A round stack of fibre insulation, about 20 kg with its heater, sits in a steel shell 411 mm in outside diameter and needs a cover that also lets it be lifted out. With the furnace's axis as origin, four M6 tie rods come up outside the shell at x = ±110, y = ±195 mm, and their nuts clamp the stack. For service, a four-legged sling lifts everything by the cover, 50 N at each leg, with hooks that must pass outside the shell. The stack leaves through an opening that is 426 mm wide in y. The furnace's roof is 12.8 mm above the stack. The cover runs warm in moving air. Fifty a year.

One flat sheet can close the stack, spread the nuts' force and carry the sling. I use 1.2 mm stainless steel, which needs no paint in the heat and leaves the low space under the roof to nuts and rod ends.

A disc of 412 mm covers the shell's rim. Two strips, 318 × 46 mm and centred at y = ±184 mm, widen it into four ears. The whole is 414 mm across in y, so it passes the opening.

Each ear has a 6.6 mm hole for its tie rod and a 14 mm sling eye at x = ±136, y = ±184 mm. The eye's edge is 16 mm outside the shell, which leaves room for a hook, and 16 mm inside the ear's edges. Eye and rod are only 28 mm apart, so 50 N bends the ear with about 105 MPa at the nut. The sling's legs must therefore share the load.

The blank is laser cut complete, with no bends.

The model, in build123d:

```python
"""Liner top, the cover of the fibre stack. Its underside is z = 0, and its four sling eyes lift the stack out."""

from build123d import *

SHEET = 1.2
HOT_TRAY = 412
PILLAR_X = 110
PILLAR_Y = 195
SLING_X, SLING_Y, SLING_D, SLING_EAR = 136, 184, 14, 46
CLEAR = {3: 3.4, 4: 4.5, 5: 5.5, 6: 6.6, 8: 9}
X = Vector(1, 0, 0)
Z = Vector(0, 0, 1)


def seat(at, out, across=None):
    """A place with its z along out and its x along across."""
    return Plane(origin=at, z_dir=out, x_dir=across or (X if abs(out.Z) > 0.99 else Z.cross(out))).location


def on(out, level, points, across=None):
    """Seats on the plane at that level that looks along out; points give the other two coordinates."""
    k = [abs(v) for v in out].index(1)
    return [seat((*p[:k], level, *p[k:]), out, across) for p in points]


def both(half, middle=0):
    return (middle - half, middle + half)


def grid(us, vs):
    return [(u, v) for u in us for v in vs]


def within(places, spots):
    return [p * s for p in places for s in spots]


def sunk(places, depth):
    return within(places, [Pos(0, 0, -depth)])


PILLAR_SPOTS = grid(both(PILLAR_X), both(PILLAR_Y))
CUT = Mode.SUBTRACT
UP = (Align.CENTER, Align.CENTER, Align.MIN)
HERE = [Location()]


def disc(d, z0, z1, places=HERE, mode=Mode.ADD):
    with Locations(*sunk(places, -z0)):
        Cylinder(d / 2, z1 - z0, align=UP, mode=mode)


def pad(length, width, r, z0, z1, places=HERE, mode=Mode.ADD):
    with BuildSketch(*(Plane(p) for p in sunk(places, -z0))) as outline:
        RectangleRounded(length, width, r)
    extrude(outline.sketch, z1 - z0, mode=mode)


def drill(places, d, depth):
    disc(d, -depth, 0, places, CUT)


eyes = grid(both(SLING_X), both(SLING_Y))
with BuildPart() as p:
    pad(2 * SLING_X + SLING_EAR, SLING_EAR, 10, 0, SHEET, on(Z, 0, grid([0], both(SLING_Y))))
    disc(HOT_TRAY, 0, SHEET)
    drill(on(Z, SHEET, PILLAR_SPOTS), CLEAR[6], SHEET)
    drill(on(Z, SHEET, eyes), SLING_D, SHEET)

result = p.part
```
